Thin steel tubes must lie in a repeatable place while a robot welds them into a frame. Many small supports on a base plate do that; this is the common one.

- Tube: 15 mm wide, 20 mm high. Its underside lies 90 mm above the plate.
- Clamps press the tube down with 190 N each.
- After welding, lifters raise the frame by 10 mm. It must then be free of the support.
- Plate: M6 threads 26 mm either side of the middle, 6 mm dowels 11 mm either side, standing 10 mm proud. Both lie in a line across the tube.
- The welding current, up to 350 A, passes from tube to plate.
- The operator drops tubes in by hand, with gloves.
- Needed: 1,740 a year.

At 1,740 a year the blank should need little machining. The side view, a post on a foot, is laser-cut from 20 mm S235. Only the foot, the notch and the holes are machined.

The notch is 15.3 mm wide, so a tube has 0.3 mm of play, and its floor is at 90 mm. It is 7 mm deep, which the 10 mm lift clears by 3 mm. A 2 mm lead-in at the top catches a tube dropped in slightly off.

The post is 36 mm wide and leaves about 10 mm on each side of the notch, enough to stand knocks. The foot spreads to 65 mm, 8 mm thick, for the two M6 screws. Dowel holes 13 mm deep take the pins with room at the end.

Foot and notch stay unpainted, since the welding current passes through both.

The model, in CadQuery:

```python
"""Low locator."""

import cadquery as cq

SIDES = (-1, 1)
CLEAR = {3: 3.4, 4: 4.5, 5: 5.5, 6: 6.6, 8: 9, 10: 11, 12: 13.5}
DOWEL = 6
DOWEL_DEEP = 13
RISER_FOOT = 65
EAR_T = 8
EAR_BOLT = 26
LOCATOR_W, LOCATOR_T, LOCATOR_LOW, LOCATOR_HIGH, NOTCH_FLOOR = 36, 20, 97, 118, 90
WORK_W = 15
NOTCH_W = WORK_W + 0.3
NOTCH_LEAD = 2
LOCATOR_DOWEL = 11


def dowel_holes(body, points):
    """Blind, reamed."""
    return body.cut(cq.Workplane("XY").pushPoints(points).circle(DOWEL / 2).extrude(DOWEL_DEEP))


def ear_bolts():
    return [(0, side * EAR_BOLT) for side in SIDES]


def locator_dowels():
    return [(0, side * LOCATOR_DOWEL) for side in SIDES]


def locator_blank(height):
    foot = cq.Workplane("XY").rect(LOCATOR_T, RISER_FOOT).extrude(EAR_T)
    return foot.union(cq.Workplane("XY").rect(LOCATOR_T, LOCATOR_W).extrude(height))


height = LOCATOR_LOW
notch_l = LOCATOR_T

half = [
    (NOTCH_W / 2, NOTCH_FLOOR),
    (NOTCH_W / 2, LOCATOR_LOW - NOTCH_LEAD),
    (NOTCH_W / 2 + NOTCH_LEAD, LOCATOR_LOW),
    (NOTCH_W / 2 + NOTCH_LEAD, LOCATOR_HIGH),
]
notch = (
    cq.Workplane("YZ")
    .workplane(offset=-LOCATOR_T / 2)
    .polyline(half + [(-y, z) for y, z in half[::-1]])
    .close()
    .extrude(notch_l)
)

post = locator_blank(height).cut(notch)
post = post.cut(cq.Workplane("XY").pushPoints(ear_bolts()).circle(CLEAR[6] / 2).extrude(EAR_T))
post = dowel_holes(post, locator_dowels())

result = post
```
